- A cover along the left edge of a patient couch's cradle. It closes the gap between the cradle's tub and a sliding plate that carries the couch top.
- Datum: couch centre plane, tub rim height, tub head end.
- Tub: its rim runs 295 mm from the centre plane and is 2,330 long. At the tail its corner is bevelled, 130 along and 80 across.
- Sliding plate: 4 mm thick, its faces 200 and 204 from the centre. It travels between 75 and 2,175 from the head end. On its outer face screw heads stand 4.4 out, in one row that ends 0.4 below the rim and another that begins 43 above it.
- Fixed deck: its edge lies 198.3 from the centre, from 7 to 30 above the rim. The slot between deck and cover must narrow to under 8 mm, so that no finger passes.
- The couch top passes overhead, 61 above the rim.
- Leaning hands, 200 N; daily wiping with disinfectant.
- 150 a year.

Wiping calls for one closed skin without screws. At 150 a year a formed ABS shell, 5 mm thick, needs only a simple mould. It is trimmed flat and bonded on the tub's rim.

The inner wall starts 205.9 from the centre, 1.9 off the sliding plate. Beside the deck's lower edge the slot is then 7.8 wide. The outer wall continues the tub's face at 295, and both walls lean in by 3° so that the shell leaves its mould.

It rises 37 above the rim, well under the passing top. The upper outer edge is bevelled at 45°, the shell's other edges above the rim are rounded to 16, and the outer edge of its tail flange to 3. The flange's inner edge, toward the deck, is cut square and then broken by 0.2 with a scraper. That leaves no sharp corner for hands or cloths.

Alone, the shell is too weak for leaning hands. Its inner wall hangs free: 200 N on it, spread over 550 of its length, sink it about 5. If it reached down to the rim, the plate's screw heads would pass only 0.6 lower. So it is trimmed 4 above the rim wherever the plate passes. That leaves 4.4 over the heads, which is still less than 5. Before the shell is made, the designer of the cradle's rail beams must therefore add aluminium brackets of 40 x 8, at most 300 apart. They must reach out below the plate, rise at least 4 outside its screw heads and carry the shell's top beside the inner wall. It then sinks less than 2, and stays over 2 above the heads.

The shell is 2,280 long, so it accompanies the plate over its whole travel. It ends 50 before the tub's tail with a sloping face, and follows the tub's corner bevel. Ending there, it would leave a hole into the open tub beside the deck, 45 long and up to 41 wide, through which a hand could reach toward the moving plate. So a flat flange, 5 thick, runs on along the rim to the tub's tail. It reaches in to 206 from the centre. The deck's edge lies 7.7 beside it and 1.8 higher, which leaves a slot just under 8.

The deck's own ends stand open, 27 high over the tub's rim, and a hand can still get in there. The deck's designer is asked to fold both ends down by 23, like its sides, and to run the tail end 12 further back, to 3 off the tub's tail wall. Both gaps are then under 8.

The part in CadQuery (millimetres):

```python
"""Left shoulder. The couch's centre plane is x = 0, with the left at -x; the tub's rim lies at z = 528 and its head end at y = -800."""

import math
import cadquery as cq

WALL = 5
DRAFT = 3
GLUE_LINE = 0.08
COUCH_EDGE = 16
CRADLE_X, CRADLE_Y, CRADLE_Z, CRADLE_SEAM_Z = 295, (-3130, -800), (372, 565), 528
TAIL_CHAMFER = (80, 130)
TOP_Z = 641
SADDLE_X = 200
FIN_T = 4
FIN_GAP = 1.7
SHOULDER_X = SADDLE_X + FIN_T + FIN_GAP
TRIM_Y, TRIM_H = (-3015, -835), 4  # where the inner wall ends higher above the rim: the sliding plate's travel, and 40 more at each end
FLANGE_L, FLANGE_EDGE, FLANGE_IN = 90, 3, 0.3  # length from the tub's tail, 40 of it within the shell; it lies this far inside the leaning faces, to merge with them
UP = (0, 0, 1)
DOWN = (0, 0, -1)


def tan(a):
    return math.tan(math.radians(a))


def block(x, y, z):
    """A box between limits; a single number is a centred width."""
    (x0, x1), (y0, y1), (z0, z1) = (s if isinstance(s, tuple) else (-s / 2, s / 2) for s in (x, y, z))
    return cq.Workplane(origin=(x0, y0, z0)).box(x1 - x0, y1 - y0, z1 - z0, centered=False)


def rounded_body(faces, radius, inset=0):
    """The convex body behind faces (point, outward normal) with every edge rounded; inset gives the inside of its wall."""
    body = cq.Workplane().box(9000, 9000, 9000)
    for point, normal in faces:
        way = cq.Vector(normal).normalized()
        plane = cq.Plane(origin=cq.Vector(point) - way * radius, normal=way)
        body = body.cut(cq.Workplane(plane).rect(36000, 36000).extrude(18000))
    grown = body.solids().val().shell([], radius - inset, kind="arc")
    return cq.Workplane(obj=cq.Solid.makeSolid(grown.outerShell()))


def shell_of(part, body, wall, x, y, z):
    """A formed skin: the body less its inside, trimmed to limits; part is joined to its outside."""
    return part.union(body(0)).cut(body(wall)).intersect(block(x, y, z))


def cradle_walls(lean):
    """The cradle's upright faces; lean is their draft, upward from the seam."""
    across, along = TAIL_CHAMFER
    return [((CRADLE_X, 0, CRADLE_SEAM_Z), (1, 0, lean)), ((0, CRADLE_Y[1], CRADLE_SEAM_Z), (0, 1, lean)), ((0, CRADLE_Y[0], CRADLE_SEAM_Z), (0, -1, lean)),
            ((CRADLE_X, CRADLE_Y[0] + along, CRADLE_SEAM_Z), (along, -across, lean * math.hypot(across, along)))]


def shoulder_body(inset):
    faces = [((0, 0, CRADLE_Z[1]), UP), ((0, 0, CRADLE_SEAM_Z - 60), DOWN), ((SHOULDER_X, 0, CRADLE_SEAM_Z), (-1, 0, tan(DRAFT))),
             ((CRADLE_X - 22, 0, CRADLE_Z[1]), (1, 0, 1)), ((0, CRADLE_Y[0] + 50, CRADLE_SEAM_Z), (0, -1, 0.5))]
    return rounded_body([*faces, *cradle_walls(tan(DRAFT))], COUCH_EDGE, inset)


def tail_flange():
    """Closes the tub behind the shell, and follows the tub's round corners; the shell's trim cuts its underside."""
    x, y, (across, along) = CRADLE_X - FLANGE_IN, CRADLE_Y[0] + FLANGE_IN, TAIL_CHAMFER
    return (
        cq.Workplane()
        .polyline([(0, y), (x - across, y), (x, y + along), (x, 0), (0, 0)])
        .close()
        .extrude(CRADLE_SEAM_Z + 2 * GLUE_LINE + WALL)
        .edges("|Z")
        .fillet(COUCH_EDGE)
        .faces(">Z")
        .edges()
        .fillet(FLANGE_EDGE)
        .intersect(block((SHOULDER_X + FLANGE_IN, CRADLE_X), (CRADLE_Y[0], CRADLE_Y[0] + FLANGE_L), (CRADLE_SEAM_Z - WALL, TOP_Z)))
    )


def make_right_shoulder():
    shoulder = shell_of(tail_flange(), shoulder_body, WALL, 4 * CRADLE_X, (2 * CRADLE_Y[0], 0), (CRADLE_SEAM_Z + 2 * GLUE_LINE, TOP_Z))
    return shoulder.cut(block((SHOULDER_X - 1, SHOULDER_X + 2 * WALL), TRIM_Y, (CRADLE_SEAM_Z, CRADLE_SEAM_Z + TRIM_H)))  # keeps the inner wall off the plate's screw heads


result = make_right_shoulder().mirror("YZ")
```
